First reduction after the motor in a toy's gearbox: the drive turns a corner here and goes on to a spur wheel.

Datum: where the motor's axis crosses this gear's axis, at right angles. Distances run along the gear's axis.

- The motor pinion is nylon: 8 teeth, module 0.5, 20°, shift 0.4, tip circle 5.2 mm. It covers 7.2 to 10.7 mm from the gear's axis. A ratio of 4 is needed.
- The next wheel is nylon, 40 teeth, module 0.5, shift -0.4, between 9.6 and 11.6 mm from the datum, with its axis 12.5 mm away. Again the ratio is 4.
- A fixed 2 mm steel pin carries the gear. The gearbox leaves it 2.7 to 11.95 mm from the datum.

The motor stalls at 1.5 mN m and runs at 9,000 rpm. Grease is applied once, for life. Yearly need: 200,000.

Two ratios of 4 give 32 crown teeth for the motor and 10 spur teeth for the next wheel. I mould both in one piece, so no joint has to carry torque. Acetal suits it, as both mates are nylon and the pin is steel.

The crown's disc is 18.8 mm across and 1.2 thick. Its teeth are 1.3 mm long, and their flanks lean more toward the rim, as the pinion rolls there.

The spur teeth are 7.9 mm long and reach back to the next wheel. A shift of 0.4 thickens their roots and leaves 1 mm of wall over the bore. At stall they carry 1.5 × 4/2.5 = 2.4 N. Over 2 mm of face that is about 2.4/(2 × 0.5 × 0.3) = 8 MPa.

The bore is 2.12 mm, close enough to hold the mesh. Along the bore the gear is 9.1 mm long and has 0.15 mm of end play.

The model, in CadQuery:

```python
"""First gear. Crown wheel for the motor, with a pinion on its back.
The origin is on the back of the crown's disc, 4 mm from the datum; z points toward the motor's axis."""

import math
import cadquery as cq

MODULE = 0.5
PRESSURE = math.radians(20)
BACKLASH = 0.06
SHIFT = 0.4
SNUG = 2.12
MOTOR_TEETH = 8
FIRST_TEETH = 32
PINION_TEETH = 10
CROWN_FACE = 1.3
CROWN_DISC = 1.2
FIRST_Y = 11.9


def half_tooth(teeth, radius, shift):
    """Half the angle that an involute tooth fills at this radius."""
    slope = math.acos(min(MODULE * teeth / 2 * math.cos(PRESSURE) / radius, 1))
    return (math.pi / 2 + 2 * shift * math.tan(PRESSURE) - BACKLASH / MODULE) / teeth + math.tan(PRESSURE) - PRESSURE - math.tan(slope) + slope


def spur(teeth, shift, z, width):
    """A toothed cylinder from z upward, with a tooth on +x."""
    pitch = MODULE * teeth / 2
    root, tip = pitch - MODULE * (1.25 - shift), pitch + MODULE * min(1 + shift, 1.2)
    start = pitch * math.cos(PRESSURE)
    middle = (start + tip) / 2

    def at(k, side, r):
        angle = k * 2 * math.pi / teeth + side * half_tooth(teeth, r, shift)
        return r * math.cos(angle), r * math.sin(angle)

    profile = cq.Workplane("XY", origin=(0, 0, z)).moveTo(*at(0, -1, root))
    for k in range(teeth):
        profile = (
            profile.lineTo(*at(k, -1, start))
            .threePointArc(at(k, -1, middle), at(k, -1, tip))
            .lineTo(*at(k, 1, tip))
            .threePointArc(at(k, 1, middle), at(k, 1, start))
            .lineTo(*at(k, 1, root))
            .lineTo(*at(k + 1, -1, root))
        )
    return profile.close().extrude(width)


def crown_height(pinion):
    """From the back of a crown wheel to the axis of its pinion."""
    return CROWN_DISC + MODULE * (pinion / 2 + 1.2 + SHIFT)


def crown(teeth, pinion):
    """A crown wheel's disc on z = 0 and its teeth, with a gap on +x. The flanks lean more toward the rim, as the pinion rolls there."""
    inner, axis = MODULE * teeth / 2, crown_height(pinion)
    top = axis - MODULE * (pinion / 2 - 0.9 + SHIFT)
    sections = []
    for radius in (inner, inner + CROWN_FACE):
        rolling = radius * pinion / teeth
        lean = math.tan(math.acos(inner * math.cos(PRESSURE) / radius))
        low, high = (
            math.pi * radius / teeth - rolling * half_tooth(pinion, rolling, SHIFT) - (rolling - axis + z) * lean - BACKLASH
            for z in (CROWN_DISC, top)
        )
        corners = [(radius, -low, CROWN_DISC), (radius, low, CROWN_DISC), (radius, high, top), (radius, -high, top)]
        sections.append(cq.Wire.makePolygon(corners, close=True))
    tooth = cq.Solid.makeLoft(sections, True)
    ring = cq.Workplane("XY").polarArray(0, 180 / teeth, 360, teeth).eachpoint(lambda loc: tooth.moved(loc))
    return cq.Workplane("XY").circle(inner + CROWN_FACE + 0.1).extrude(CROWN_DISC).union(ring)


def bore(z0, z1, d):
    """A bore for a shaft, with a lead-in at each end."""
    r, lead = d / 2, 0.2
    return (
        cq.Workplane("XZ")
        .polyline([(0, z0), (r + lead, z0), (r, z0 + lead), (r, z1 - lead), (r + lead, z1), (0, z1)])
        .close()
        .revolve(360, (0, 0), (0, 1))
    )


long = FIRST_Y - crown_height(MOTOR_TEETH)
result = (
    crown(FIRST_TEETH, MOTOR_TEETH)
    .union(spur(PINION_TEETH, SHIFT, -long, long))
    .cut(bore(-long, CROWN_DISC, SNUG))
)
```
